A camera has to ride above the wrist of a robot arm and pitch with the hand. Design its mount. Datum is the wrist's axis, x forward along the hand, z up, mm.

The hand's own bracket is already on the servo, 54.5 across its outer faces. On each side four M3 screws lie at x ±4.95, z ±4.95. The lower two must stay tight while the camera goes on; their heads are 5.7 in diameter and 1.65 high. The upper two holes are free for your screws.

The camera weighs about 90 g and is 106 wide and 28 deep. Its underside has M3 threads at y ±17. A plug, 10 in diameter with a 1.5 chamfer at its end, stands 20 out of its back, 12 above the underside; its lead, 5 in diameter, leaves it straight backward. The hand can pitch up 52 degrees from the line of the forearm, a tube of 16 diameter with a screw head 1.65 high on top, 68 behind the axis. Nothing may touch.

Quantity: 100 a year.

The mount shares its screw circle with a bracket that must not be loosened. I use a U of 2 mm 5052-H32, laser-cut and bent, upside down over the wrist. Its legs are 54.8 mm apart inside, which gives 0.3 mm of play to slip it on.

Two screws a side hold it through the upper holes. Below them each leg is notched round the lower screws' heads with 0.15 mm to spare, so the heads also keep the fork from tilting.

The crossbar's inner face is 65 mm above the axis. With the hand fully up, the camera's plug then stays more than 10 mm clear of the screw head on the forearm.

The plug's lead sets this height. With the crossbar at 52 mm the plug would still pass about 2 mm over the screw head, but the lead would leave it 14 mm above the forearm's axis, pointing down at 52 degrees, and meet the tube after 5.5 mm. At 65 mm it leaves the plug 21.8 mm above that axis. Bent level to a radius of 22 mm, it drops 8.5 mm; less 2.5 mm for half the lead and 8 mm for half the tube, about 3 mm is left between them.

The fork is 28 mm wide, like the camera is deep. Two 3.4 mm holes in the crossbar take the camera's screws from below. Each leg also has two 4 mm holes.

The part in CadQuery (millimetres):

```python
"""Camera fork. The origin lies on the wrist's axis; here x points up, y across and z backward along the hand."""

import math
import cadquery as cq

CAMERA_SCREW_Y = 17
SHEET = 2  # the brackets
FORK_PLAY = 0.5  # the servo's idler disc floats so far on its pin: the hand's own bracket goes on freely, and its screws draw the disc out
CRADLE_PLAY = 0.3  # between the hand's own bracket and this fork; the screws close it
HORN_PCD = 14
HORN_T = 5
SMALL_SERVO = (40, 40, 20)
SMALL_SPAN = SMALL_SERVO[1] + 2 * HORN_T + FORK_PLAY
WRIST_W = 28
MAST_REACH = 65  # with the hand fully up, the lead behind the camera's plug clears the forearm's tube
MAST_HOLES = ((26, 0), (37, 0))
MAST_SPAN = SMALL_SPAN + 2 * SHEET + CRADLE_PLAY
BUTTON_HEADS = {3: (5.7, 1.65, 2), 4: (7.6, 2.2, 2.5), 5: (9.5, 2.75, 3), 6: (10.5, 3.3, 4), 8: (14, 4.4, 5)}
CLEAR = {3: 3.4, 4: 4.5, 5: 5.5, 6: 6.6, 8: 9}


def polar(radius, angle):
    return radius * math.cos(math.radians(angle)), radius * math.sin(math.radians(angle))


def bolt_circle(diameter, start=45):
    return [polar(diameter / 2, start + 90 * k) for k in range(4)]


def block(end, web, across, width, radius):
    """A block from x = end to x = web, rounded at the web's two corners."""
    return (
        cq.Workplane("XY")
        .box(web - end, across, width, centered=(False, True, True))
        .edges("|Z and >X")
        .fillet(radius)
        .translate((end, 0, 0))
    )


def fork(inner, reach, width, horn_pcd, leg_holes, thick=SHEET):
    """A U-bracket whose round-ended legs are screwed to the two horns of a servo."""
    end = -width / 2 - 1
    channel = block(end, reach + thick, inner + 2 * thick, width, 2 * thick).cut(
        block(end, reach, inner, width, thick)
    )
    outline = (
        cq.Workplane("XZ")
        .pushPoints([(reach, 0)])
        .slot2D(2 * reach + width, width)
        .pushPoints([(0, 0)])
        .circle(8 / 2)
        .pushPoints(bolt_circle(horn_pcd))
        .circle(CLEAR[3] / 2)
        .pushPoints(leg_holes)
        .circle(4 / 2)
        .extrude(inner, both=True)
    )
    return channel.intersect(outline)


off, head = bolt_circle(HORN_PCD)[0][0], BUTTON_HEADS[3][0] / 2 + 0.15

# the legs are notched round the heads of the lower screws, which hold the hand's own bracket
notch = (
    cq.Workplane("XY")
    .box(WRIST_W, 2 * MAST_SPAN, 2 * (off + head))
    .edges("|Y")
    .fillet(head)
    .translate((head - off - WRIST_W / 2, 0, 0))
)

camera_holes = (
    cq.Workplane("YZ", origin=(MAST_REACH, 0, 0))
    .pushPoints([(s * CAMERA_SCREW_Y, 0) for s in (-1, 1)])
    .circle(CLEAR[3] / 2)
    .extrude(5, both=True)
)

result = fork(MAST_SPAN, MAST_REACH, WRIST_W, HORN_PCD, MAST_HOLES).cut(notch).cut(camera_holes)
```
